- The pressure barrel of a gas-loaded balancer that helps a robot lift its arm. Oil fills the head end; the other end is open.
- Datum: the flat face of the cast head. The head has a centring bore of 70 mm, 13 mm deep, and four M8 threads on a 96 mm circle.
- A sealed piston of 63 mm, 36 mm long, runs inside. Its front face travels from 12 to 214 mm behind the datum.
- In assembly the barrel is pushed over the piston, head end first.
- Two gas vessels of 112 mm diameter stand beside it, their axes 99 mm to either side. Their bodies begin 23 mm behind the datum.
- Must stand 265 bar, without leaking at the head.
- Yearly need: 400.

The piston's rear edge gets to 214 + 36 = 250 mm behind the head, so the barrel runs back 260 mm. The gas vessels leave 43 mm of radius. I use 39, which gives a 7.5 mm wall round the 63 mm bore. At 265 bar the bore sees about 126 MPa, modest for C45.

A 112 mm flange, 14 mm thick, takes the four screws and stays ahead of the vessels. A 12 mm pilot enters the head and carries an O-ring. The pilot's wall is only 3.5 mm, and 2 mm under the O-ring, but the head's bore closes round it. Pressure on the pilot's end pushes the barrel off with 731 mm² × 26.5 MPa = 19 kN, or 5 kN per screw.

The part is turned and bored from tube, then honed to Ra 0.3 for the seal. The bore flares to 66 mm at the head end, so the seal's lip slips in unharmed.

The model, in build123d:

```python
"""Balancer cylinder."""

import math
from typing import NamedTuple
from build123d import *

PLAY = 0.05
PITCH = {3: 0.5, 4: 0.7, 5: 0.8, 6: 1, 8: 1.25, 10: 1.5, 12: 1.75, 14: 2, 16: 2, 20: 2.5, 24: 3}
TAP_DRILL = {3: 2.5, 4: 3.3, 5: 4.2, 6: 5, 8: 6.8, 10: 8.5, 12: 10.2, 14: 12, 16: 14, 20: 17.5, 24: 21}
CLEAR = {3: 3.4, 4: 4.5, 5: 5.5, 6: 6.6, 8: 9, 10: 11, 12: 13.5, 16: 17.5, 24: 26}
AXES = {"X": Vector(1, 0, 0), "Y": Vector(0, 1, 0), "Z": Vector(0, 0, 1)}


def polar(r, angle, at=(0, 0)):
    return at[0] + r * math.cos(math.radians(angle)), at[1] + r * math.sin(math.radians(angle))


def ring(d, count, at=(0, 0), start=None):
    """A bolt circle; it straddles the centre lines unless a start angle is given."""
    return [polar(d / 2, (180 / count if start is None else start) + 360 * k / count, at) for k in range(count)]


def level(axis, at):
    """The sketch plane square to an axis. Its coordinates are (y, z), (x, z) or (x, y)."""
    return {"X": Plane.YZ.offset(at), "Y": Plane.XZ.offset(-at), "Z": Plane.XY.offset(at)}[axis]


def outline(corners):
    """A face from corners (u, v) or (u, v, radius)."""
    with BuildSketch() as sketch:
        with BuildLine():
            Polyline([c[:2] for c in corners], close=True)
        make_face()
        for u, v, radius in (c for c in corners if len(c) == 3):
            fillet(sketch.vertices().sort_by_distance((u, v, 0))[0], radius)
    return sketch.face()


def turned(axis, profile, at=(0, 0)):
    """A profile of corners (r, place along the axis) revolved about an axis."""
    plane = level(axis, 0)
    origin = plane.from_local_coords(at)
    with BuildPart() as body:
        with BuildSketch(Plane(origin, plane.x_dir, plane.x_dir.cross(AXES[axis]))):
            add(outline(profile))
        revolve(axis=Axis(origin, AXES[axis]))
    return body.part


def disc(axis, d, start, end, at=(0, 0), bore=0):
    return turned(axis, [(bore / 2, start), (d / 2, start), (d / 2, end), (bore / 2, end)], at)


class Holes(NamedTuple):
    """Holes that are full size from top to floor: drill, tap, fine (tapped at 1.5 pitch), ream, pin (reamed in a jig, to the drill's point), bore, or spot (flat bottom)."""

    axis: str
    d: float
    top: float
    floor: float
    points: list
    kind: str = "drill"

    def drilled(self):
        """The drill's diameter, and how far its full diameter goes past the floor."""
        if self.kind == "tap":
            return TAP_DRILL[self.d], 3 * PITCH[self.d]
        return {"fine": (self.d - 1.5, 4.5), "ream": (self.d - 0.3, 2 if self.d < 25 else 0), "pin": (self.d - 0.2, 0), "bore": (self.d - 0.5, 0)}.get(self.kind, (self.d, 0))

    def solids(self):
        up, (core, past) = math.copysign(1, self.top - self.floor), self.drilled()
        point = 0 if self.kind in ("spot", "bore") else core / 2 * math.tan(math.radians(31 if core > 25 or self.kind == "pin" else 20))
        pilot = [(core / 2, self.floor), (core / 2, self.floor - up * past)] if past else []
        one = turned(self.axis, [(0, self.top), (self.d / 2, self.top), (self.d / 2, self.floor), *pilot, (0, self.floor - up * (past + point))])
        return [Pos(level(self.axis, 0).from_local_coords(p)) * one for p in self.points]


class Round(NamedTuple):
    """Outside and bore as points (r, z) with z rising, grooves (root diameter, from, to), and threads (d, pitch, from, to, male)."""

    outside: list
    bore: list = ()
    grooves: list = ()
    inner_grooves: list = ()
    threads: list = ()

    def solid(self):
        inside = self.bore or [(0, self.outside[0][1]), (0, self.outside[-1][1])]
        with BuildPart() as piece:
            add(turned("Z", [*self.outside, *reversed(inside)]))
            for root, start, end in self.grooves:
                add(disc("Z", root + 60, start, end, bore=root), mode=Mode.SUBTRACT)
            for root, start, end in self.inner_grooves:
                add(disc("Z", root, start, end), mode=Mode.SUBTRACT)
        return piece.part


def steps(start, *stages, edge=0.5):
    """A stepped outside from stages (diameter, up to z), its corners chamfered; a negative edge gives a bore."""
    points, side = [], math.copysign(1, edge)
    for k, (d, end) in enumerate(stages):
        rises = k == 0 or side * (d - stages[k - 1][0]) > 2.5 * abs(edge)
        falls = k == len(stages) - 1 or side * (d - stages[k + 1][0]) > 2.5 * abs(edge)
        points += [(d / 2 - edge, start), (d / 2, start + abs(edge))] if rises else [(d / 2, start)]
        points += [(d / 2, end - abs(edge)), (d / 2 - edge, end)] if falls else [(d / 2, end)]
        start = end
    return points


CYLINDER_SCREWS = ring(96, 4)
CYLINDER = Round(steps(-260, (78, -14), (112, 0), (70 - PLAY, 12)), [(32, -260), (31.5, -259.5), (31.5, 8), (33, 12)], [(67, 4, 7)])  # honed, with a lead-in for the seal
CYLINDER_CUTS = [Holes("Z", CLEAR[8], 0, -15, CYLINDER_SCREWS)]
blank = CYLINDER.solid()
cuts = CYLINDER_CUTS

with BuildPart() as piece:
    add(blank)
    add([solid for cut in cuts for solid in cut.solids()], mode=Mode.SUBTRACT)

result = piece.part
```
